A spring-loaded drawbar in a milling spindle clamps tool holders by pulling a cone under six gripper segments. This is the cone. Distances run from the tool face; "ahead" is toward the tool.

- Segments, clamped: 15° inner faces, 13.87 mm across at 4.5 mm and 12.8 mm at 6.5 mm behind. Further back they narrow to 10.2 mm. Pull 1.8 kN.
- With no tool, the cone moves 1.8 mm further back and must stop on a web in the shaft, 48 mm behind, with a 6.5 mm hole.
- Drawbar: M6 x 1 end, its tip then 39 mm behind. The cone's place on it must be adjustable and lockable from the front.
- Release: 6.5 mm forward from the web, pushing with up to 2.7 kN. It must knock out the holder, whose inner floor is 8.1 mm ahead, by 0.3 mm. Holder mouth: 17 mm.
- A spacer with a 10.05 mm bore slides on the cone.
- Cleaning air from the drawbar must reach the taper between the segments.
- 300 a year.

The cone multiplies the springs' force. Without friction, a 15° wedge turns 1.8 kN into 1.8 / tan 15° = 6.7 kN outward. Behind it a steeper 30° ramp spreads the segments early in the stroke.

The wedge slides under load at each tool change, so the part is turned from 16MnCr5, case-hardened and ground.

- The length is 49.9 mm. With its end on the web, the front stands 1.9 mm ahead of the tool face; 6.5 mm of stroke brings it to 8.4 mm, 0.3 mm past the holder's floor.
- The 15 mm head passes the 17 mm mouth. The 10 mm neck lets the segments collapse and guides the spacer.
- An M6 thread, 17 mm deep, takes the drawbar and a lock screw ahead of it, which is hollow to let the air through. A key reaches that screw through the 4 mm bore, while two flats, 13 mm across, hold the cone.
- The neck round the thread has 50 mm² of steel: 36 MPa at 1.8 kN.
- A 2 mm cross hole blows air out between the segments.

The model, in FreeCAD:

```python
"""Clamping cone.

z runs from the cone's front end to the rear. Only WEB_Z and CONE_Z count from the tool face, with the cone resting on the web.
"""

import FreeCAD as App
import Part
from FreeCAD import Vector

EDGE = 0.4  # chamfer on turned edges

CONE_THREAD_D = 6
CONE_THREAD_PITCH = 1
WEB_Z = 48
CONE_Z = -1.9
CONE_D = 15
CONE_CHAMFER = 1.2
CONE_BORE = 4
CONE_BORE_CHAMFER = 0.6
CONE_AF = 13
CONE_FLAT_L = 4
NECK_D = 10
CONE_TAPPED = 17
JET_D = 2
JET_Z = 20
CONE_L = WEB_Z - CONE_Z

# Contours as (diameter, z)
OUTSIDE = [(CONE_D - 2 * CONE_CHAMFER, 0), (CONE_D, CONE_CHAMFER), (CONE_D, 6.1), (12.8, 10.2), (NECK_D, 12.6),
           (NECK_D, CONE_L - EDGE), (NECK_D - 2 * EDGE, CONE_L)]  # a wedge of 15 degrees clamps, a ramp of 30 spreads
INSIDE = [(CONE_BORE + 2 * CONE_BORE_CHAMFER, 0), (CONE_BORE, CONE_BORE_CHAMFER), (CONE_BORE, CONE_L)]


def turned(outside, inside):
    """Revolves the half section of a turned piece."""
    points = [Vector(d / 2, 0, z) for d, z in outside + inside[::-1]]
    section = Part.Face(Part.makePolygon(points + points[:1]))
    return section.revolve(Vector(0, 0, 0), Vector(0, 0, 1), 360)


def drill(d, depth, place, outward):
    """A drill that goes in at a place, against the outward direction."""
    return Part.makeCylinder(d / 2, depth, place, outward * -1)


cone = turned(OUTSIDE, INSIDE)

top = Vector(0, 0, CONE_L)
cone = cone.cut(drill(CONE_THREAD_D, CONE_TAPPED, top, Vector(0, 0, 1)))
cone = cone.cut(drill(CONE_THREAD_D - CONE_THREAD_PITCH, CONE_TAPPED + 3, top, Vector(0, 0, 1)))

# spanner flats hold it while a key tightens the lock screw through its bore
for x in (CONE_AF / 2, -CONE_AF / 2 - CONE_D):
    cone = cone.cut(Part.makeBox(CONE_D, CONE_D, CONE_FLAT_L, Vector(x, -CONE_D / 2, 0)))

# jets blow between the segments on to the taper
cone = cone.cut(drill(JET_D, NECK_D, Vector(NECK_D / 2, 0, JET_Z), Vector(1, 0, 0)))

result = cone
Part.show(result)
```
